This gear drives a combat robot's blade. It should be the cheap part that breaks when a hit jars the drive; 100 a year plus spares. Heights in mm start at the top of the hub's flange.
- Hub: 20.95 diameter through the gear, rising to 11.2. The flange is 40 across.
- Six M4 lock nuts stand on the flange on a 32 circle: 7 across flats, one flat of each facing the hub's axis, 5 high, with screw ends up to 6.6. They must not turn when the blade's screws are undone from below.
- Six M4 tapped holes in the flange lie midway between the nuts.
- Pinion: 12 teeth, module 2.75, 25 degree pressure angle, profile shift 0.4, face from 0 to 9.5, axis 42.5 away. Reduction 1.5:1.
- Torque 0.45 N m peak, speed up to 11,200 rpm.
- A fixed plate lies at 12.5.

A 12-tooth pinion and a 1.5:1 reduction mean 18 teeth. Peak torque puts only 0.45 N m / 24.75 mm = 18 N on them, so printed PA12 carries the steady load easily. Shocks from hits are what will break it, and a printed gear needs no tool and is cheap to replace.

The gear is 9 mm thick, with 0.7 mm root radii to delay cracking. Six hexagon pockets in its underside drop over the nuts. They carry the torque and also stop the nuts turning when the blade comes off. Above each pocket is a blind hole for the screw's end.

Six further holes, between the pockets, take M4 screws that only hold the gear down. Their heads are partly sunk and stay under the fixed plate.

The weak spot is about 1.6 mm of nylon between each pocket and the tooth root outside it.

The part in CadQuery (millimetres):

```python
"""Blade gear. Its hexagon pockets drop over the blade's nuts, which key it; its own screws only hold it down."""

import math
import cadquery as cq

PLAY = 0.3  # added to the nuts' pockets, across flats and in depth, and to the depth of the holes for the screws' ends
BREAK = 0.4  # lead-in on turned pieces and their seats
M4_HOLE = 4.5
BLADE_Z = 6
BOLT_PCD, BOLTS, BOLT_TURN = 32, 6, 30  # the gear's screws; the blade's stand between them
M4_NUT = (7, 3.2, 1.8)
GEAR_HEAD_D, GEAR_SEAT, BLADE_SCREW_L = 8, 7, 14
MODULE = 2.75
GEAR_TEETH = 18
PRESSURE_ANGLE = 25
THINNING = 0.1
ROOT_R = 0.7
GEAR_Z, GEAR_T, TOOTH_EDGE = 13.5, 9, 0.4
GEAR_BORE = 21.2


def polar(r, degrees):
    return r * math.cos(math.radians(degrees)), r * math.sin(math.radians(degrees))


def gear_blank(teeth, thickness, shift=0, topped=0):
    """Involute teeth, the first along +x."""
    angle = math.radians(PRESSURE_ANGLE)
    pitch = MODULE * teeth / 2
    base, tip, root = pitch * math.cos(angle), pitch + MODULE * (1 + shift) - topped, pitch - MODULE * (1.25 - shift)
    half = (MODULE * (math.pi / 2 + 2 * shift * math.tan(angle)) - THINNING) / (2 * pitch) + math.tan(angle) - angle
    rolls = [math.acos(base / (tip + 0.3)) * (k / 5) ** 0.7 for k in range(6)]
    flank = [polar(base / math.cos(a), 180 / teeth - math.degrees(half - math.tan(a) + a)) for a in rolls]
    foot = polar(root, 180 / teeth - math.degrees(half))
    other_flank = [(x, -y) for x, y in reversed(flank)]
    gap = (
        cq.Workplane("XY")
        .moveTo(foot[0], -foot[1])
        .lineTo(*foot)
        .lineTo(*flank[0])
        .spline(flank[1:], includeCurrent=True)
        .lineTo(tip + 1, flank[-1][1])
        .lineTo(tip + 1, -flank[-1][1])
        .lineTo(*other_flank[0])
        .spline(other_flank[1:], includeCurrent=True)
        .close()
        .extrude(thickness)
        .edges("|Z")
        .edges("<X")
        .fillet(ROOT_R)
    )
    gaps = (
        cq.Workplane("XY")
        .polarArray(0, 180 / teeth, 360, teeth)
        .eachpoint(lambda loc: gap.val().moved(loc))
    )
    return cq.Workplane("XY").circle(tip).extrude(thickness).cut(gaps)


gear = (
    gear_blank(GEAR_TEETH, GEAR_T)
    .rotate((0, 0, 0), (0, 0, 1), BOLT_TURN)
    .edges(">Z")
    .chamfer(TOOTH_EDGE)
)
gear = (
    gear.faces("<Z")
    .workplane(origin=(0, 0, 0))
    .cskHole(GEAR_BORE, GEAR_BORE + 2 * BREAK, 90)
)
gear = (
    gear.faces(">Z")
    .workplane(origin=(0, 0, 0))
    .polarArray(BOLT_PCD / 2, BOLT_TURN, 360, BOLTS)
    .cboreHole(M4_HOLE, GEAR_HEAD_D, GEAR_T - GEAR_SEAT)
)

# a nut's pocket, a flat facing outward, and the hole for the screw's end
pocket = (
    cq.Workplane("XY")
    .polygon(6, (M4_NUT[0] + PLAY) / math.cos(math.radians(30)))
    .extrude(M4_NUT[1] + M4_NUT[2] + PLAY)
    .rotate((0, 0, 0), (0, 0, 1), 30)
    .union(cq.Workplane("XY").circle(M4_HOLE / 2).extrude(BLADE_Z + BLADE_SCREW_L + 2 * PLAY - GEAR_Z))
)
pockets = (
    cq.Workplane("XY")
    .polarArray(BOLT_PCD / 2, 0, 360, BOLTS)
    .eachpoint(lambda loc: pocket.val().moved(loc))
)

result = gear.cut(pockets)
```
